We need the piece that closes the top front of a desktop 3D printer's case, between the two side walls. 400 a year.

Datum: the middle of the case's top front edge. The side walls are 1.5 mm DC01 sheet with outside bends of 3 mm radius, and their outer faces are 185 to each side. On top, their rims end on 45° lines from the corners to points 40 back and 145 to the side. In front, their returns end 175 to each side, and the last 10 below the top runs at 45° into the corner. Outer faces must be flush.

Hide the fixed drives and rod ends, which reach 59 below the top. Leave the view of the nozzle, 94 below. The moving print head comes to 42.5 behind the front face, 5 below the top, and its cable rises above it.

People lift the printer here: 130 N in the middle.

The piece has to join two folded sheets flush, so it is the same 1.5 mm DC01: laser cut, folded once, welded in and coated with the shell.

The top flange is 40 deep. That meets the ends of the walls' mitres and leaves 2.5 mm to the head at its foremost point. The front flange is 62 deep, which covers the drives at 59 and stays 32 above the nozzle. Its outside bend radius is 3, like the walls', so the corners line up.

As an angle of 40 x 62 it has about 62,000 mm⁴ against vertical bending. With 130 N in the middle of 350 mm, taken under the front flange, it bends 130 x 350³/(48 x 210,000 x 62,000) = 0.01 mm.

Under the top flange's free edge the same pull also twists it, with 130 x 39 = 5,070 N mm, half to each end. An open angle has only 100.5 x 1.5³/3 = 113 mm⁴ against that, so it turns 2,535 x 175/(81,000 x 113) = 0.05 rad and the edge rises about 2 mm. It springs back: spread over 160 mm of the bend, the pull makes 6 x 130 x 37/(160 x 1.5²) = 80 N/mm² there, and DC01 yields at 140 or more.

Hands take hold of the two long free edges, so these are broken 0.3 on both faces. The mitred ends stay square for the weld.

CAD program (build123d, mm):

```python
"""Front rail, in its place in the case: x points to the front, z up, and the brief's datum is at (196, 0, 390)."""

from build123d import *

FRONT = (1, 0, 0)
UP = (0, 0, 1)
CUT = Mode.SUBTRACT
T = 1.5
T_COVER = 1
BEND = 2 * T
EDGE_BREAK = {T: 0.3, T_COVER: 0.2}  # brushed off the case's free edges, on both faces
FRONT_X = 196
SIDE_Y = 185
BAND_Z = 328
TOP_Z = 390
RIM = 40
POST_RETURN = 10
OPEN_X, OPEN_Y = FRONT_X - RIM, SIDE_Y - RIM
CEILING_Z = TOP_Z - T


def xy(z):
    return Plane.XY.offset(z)


def yz(x):
    return Plane.YZ.offset(x)


def fold(start, end, a, b, t=T):
    """A right-angle bend about the line from start to end, between the outward directions a and b."""
    line = Vector(end) - Vector(start)
    with BuildSketch(Plane(origin=start, x_dir=a, z_dir=Vector(a).cross(Vector(b)))) as quarter:
        Circle(2 * t)
        Circle(t, mode=CUT)
        Rectangle(2 * t, 2 * t, align=Align.MIN, mode=Mode.INTERSECT)
    extrude(quarter.sketch, line.length, dir=line.normalized())


def break_edges(sheet, free, t=T):
    """Chamfers the free ones of a sheet's cut edges; weld seams and round holes stay square."""
    cut = [f for f in sheet.faces() if 2 * f.area < t * sum(e.length for e in f.edges())]
    on_flats = [e for f in sheet.faces().filter_by(GeomType.PLANE) if f not in cut for e in f.edges()]
    chamfer([e for f in cut for e in f.edges() if e in on_flats and not e.is_closed and free(e)], EDGE_BREAK[t])


deburred = True

x, y, z, edge = FRONT_X - BEND, SIDE_Y - BEND, TOP_Z - BEND, SIDE_Y - POST_RETURN
with BuildPart() as rail:
    with BuildSketch(xy(CEILING_Z)):
        Polygon((x, -y), (x, y), (OPEN_X, OPEN_Y), (OPEN_X, -OPEN_Y), align=None)
    extrude(amount=T)
    with BuildSketch(yz(FRONT_X - T)):
        Polygon((-edge, BAND_Z), (edge, BAND_Z), (edge, TOP_Z - POST_RETURN), (y, z), (-y, z), (-edge, TOP_Z - POST_RETURN), align=None)
    extrude(amount=T)
    fold((x, -y, z), (x, y, z), FRONT, UP)
    if deburred:
        break_edges(rail, lambda e: abs(e.center().Y) < OPEN_Y)

result = rail.part
```
